Closing the encoder room of a servo motor is this cover's job, and it must come off for service and seal again against hosing. Its neighbour, from the joint face, is a shield with an 85 mm bore at least 6 deep and four M4 threads on a 103 circle, 56° from horizontal; the shield's outline is about 97 across its side flats here, with corner grooves that screw heads of 13 mm must pass at 57.5 radius. The encoder, 36 in diameter, ends 6 mm inside the joint, the motor may reach 33 mm behind the joint, no outside load acts, and 10,000 are needed a year.

Nothing loads this lid, so thin walls will do, and at 10,000 a year a pressure die-casting in A380 pays: outline, screw holes and pockets come finished from the die. Only the spigot and the joint face are turned.

The cover is 7.5 mm thick outside with a 3 mm end wall. Its spigot fits the 85 bore with 0.04 mm of play and carries a 1.5 mm O-ring; about 2.5 mm of wall remains under the groove. Open pockets, with seats at 3.5 mm, bring the 4 mm screw heads level with the rear face.

The outline follows the shield's rear edge, about 97 mm across the side flats, so the two meet flush there. An O-ring holds a lid fast once the screws are out. Two notches, about 8 wide and 1.5 deep, take a blade at the sides, outside the seal.

The model, in CadQuery:

```python
"""Rear cover."""

import math
import cadquery as cq

LENGTH = 204.5
ROUND_R = 50                    # stands out of the flats at both sides and underneath
HALF = 49                       # axis to flat
FLAT, FACET_ANGLE = 27.3, 30    # half the flat on top and underneath, and the facet beside it
SIDE_FLAT, SIDE_ANGLE = 23.5, 20    # the same at both sides
NOTCH, NOTCH_R, NOSE_R = 33.8, 6.8, 2.5     # corner relief behind each mounting screw
COVER_STOCK = 0.5
SCREW_CIRCLE, SCREW_SPREAD = 103, 11            # one screw beside each diagonal, 11 degrees off it toward top or bottom
CLEAR_M4 = 4.5
SINK_D = 7.5
SPIGOT_L, SPIGOT_PLAY, SPIGOT_WALL = 6, 0.04, 3.5
GROOVE_W = 2.1
GROOVE_DEPTH = 1.13
GROOVE_AT = 3
REAR_SEAT_D = 85
COVER_Y = 197
COVER_T = LENGTH - COVER_Y
COVER_INSET, COVER_WALL, COVER_SEAT = 0.55, 3, 3.5
PRY_W, PRY_H, PRY_X = 8, 1.5, 45                # a notch for a blade at each side of the cover, outside its seal


def polar(radius, angle):
    return radius * math.cos(math.radians(angle)), radius * math.sin(math.radians(angle))


def tan(angle):
    return math.tan(math.radians(angle))


def mirrored(x, y):
    return [(x, y), (-x, y), (-x, -y), (x, -y)]


COVER_SCREWS = mirrored(*polar(SCREW_CIRCLE / 2, 45 + SCREW_SPREAD))


def turned(points):
    """A solid revolved about z, from (radius, z)."""
    return cq.Workplane("XZ").polyline(points).close().revolve(360, (0, 0, 0), (0, 1, 0))


def body_section():
    """The outline that housing, flange neck, rear shield and cover share."""
    nose, side_nose = HALF - (NOTCH - FLAT) * tan(FACET_ANGLE), HALF - (NOTCH - SIDE_FLAT) * tan(SIDE_ANGLE)
    corner = [(HALF, SIDE_FLAT), (side_nose, NOTCH), (NOTCH, NOTCH), (NOTCH, nose)]
    right = [(FLAT, -HALF), *[(x, -y) for x, y in reversed(corner)], *corner, (FLAT, HALF)]
    section = (
        cq.Sketch()
        .circle(ROUND_R)
        .push([(0, FLAT + ROUND_R / 2)])
        .rect(2 * ROUND_R, ROUND_R, mode="s")
        .reset()
        .polygon([*right, *[(-x, y) for x, y in reversed(right)], right[0]])
        .clean()
        .faces()
        .val()
    )
    # The round fills the lower notch corners and meets their upright sides here
    round_y = -math.sqrt(ROUND_R**2 - NOTCH**2)
    notches = [(NOTCH, NOTCH), (-NOTCH, NOTCH), (-NOTCH, round_y), (NOTCH, round_y)]
    for spots, radius in ((notches, NOTCH_R), (mirrored(NOTCH, nose) + mirrored(side_nose, NOTCH), NOSE_R)):
        vertices = section.Vertices()
        section = section.fillet2D(
            radius, [min(vertices, key=lambda v: math.dist(v.toTuple()[:2], p)) for p in spots]
        )
    return section.outerWire()


def spigot_profile(bore_d, face, way):
    """The turned outside of a spigot that stands on z = face and points along way, from its root to its tip."""
    r = (bore_d - SPIGOT_PLAY) / 2
    near, far = GROOVE_AT - GROOVE_W / 2, GROOVE_AT + GROOVE_W / 2
    steps = [(r, 0), (r, near), (r - GROOVE_DEPTH, near), (r - GROOVE_DEPTH, far), (r, far), (r, SPIGOT_L - 0.5), (r - 0.5, SPIGOT_L)]
    return [(radius, face + way * z) for radius, z in steps]


def spigot_cut(bore_d, face, way):
    """What the lathe takes off a cast spigot and the face round it."""
    tip, clear, inner = face + way * SPIGOT_L, face + way * (SPIGOT_L + 2), bore_d / 2 - SPIGOT_WALL - 1
    return turned([*spigot_profile(bore_d, face, way), (inner, tip), (inner, clear), (2 * HALF, clear), (2 * HALF, face)])


def cover_casting():
    face, tip, seat_r = -COVER_STOCK, -SPIGOT_L - COVER_STOCK, REAR_SEAT_D / 2
    outline = body_section()
    sections = [
        outline.offset2D(-COVER_INSET - inset, "intersection")[0].moved(cq.Location((0, 0, z)))
        for z, inset in ((face, 0), (COVER_T - 1, 0.25), (COVER_T, 1.25))     # draft, then a broken edge
    ]
    spigot = turned([(0, tip), (seat_r + 0.3, tip), (seat_r + 0.6, face), (0, 0)])
    recess = turned([
        (0, tip),
        (seat_r - SPIGOT_WALL, tip),
        (seat_r - SPIGOT_WALL - 0.6, COVER_T - COVER_WALL),
        (0, COVER_T - COVER_WALL),
    ]).edges(">Z").fillet(2)

    # Open pockets that sink the screw heads
    pocket_section = (
        cq.Sketch()
        .push([(x + math.copysign(6, x), y + math.copysign(6, y)) for x, y in COVER_SCREWS])
        .rect(SINK_D + 13, SINK_D + 13)
        .reset()
        .vertices()
        .fillet(SINK_D / 2 + 0.5)
        .reset()
    )
    pockets = cq.Workplane("XY", origin=(0, 0, COVER_SEAT)).placeSketch(pocket_section).extrude(COVER_T, taper=-5)
    screw_holes = (
        cq.Workplane("XY", origin=(0, 0, face))
        .pushPoints(COVER_SCREWS)
        .circle(CLEAR_M4 / 2)
        .extrude(COVER_SEAT - face, taper=-5)
    )

    # Pry notches in the joint face
    pry_section = (
        cq.Sketch()
        .push([(PRY_X + PRY_W / 2, 0), (-PRY_X - PRY_W / 2, 0)])
        .rect(PRY_W, PRY_W + 0.5)
        .reset()
        .vertices()
        .fillet(1.5)
        .reset()
    )
    pry_notches = cq.Workplane("XY", origin=(0, 0, face)).placeSketch(pry_section).extrude(PRY_H - face, taper=7)

    return (
        cq.Workplane(obj=cq.Solid.makeLoft(sections, True))
        .union(spigot)
        .cut(recess)
        .cut(pockets)
        .cut(screw_holes)
        .cut(pry_notches)
    )


result = cover_casting().cut(spigot_cut(REAR_SEAT_D, 0, -1))
```
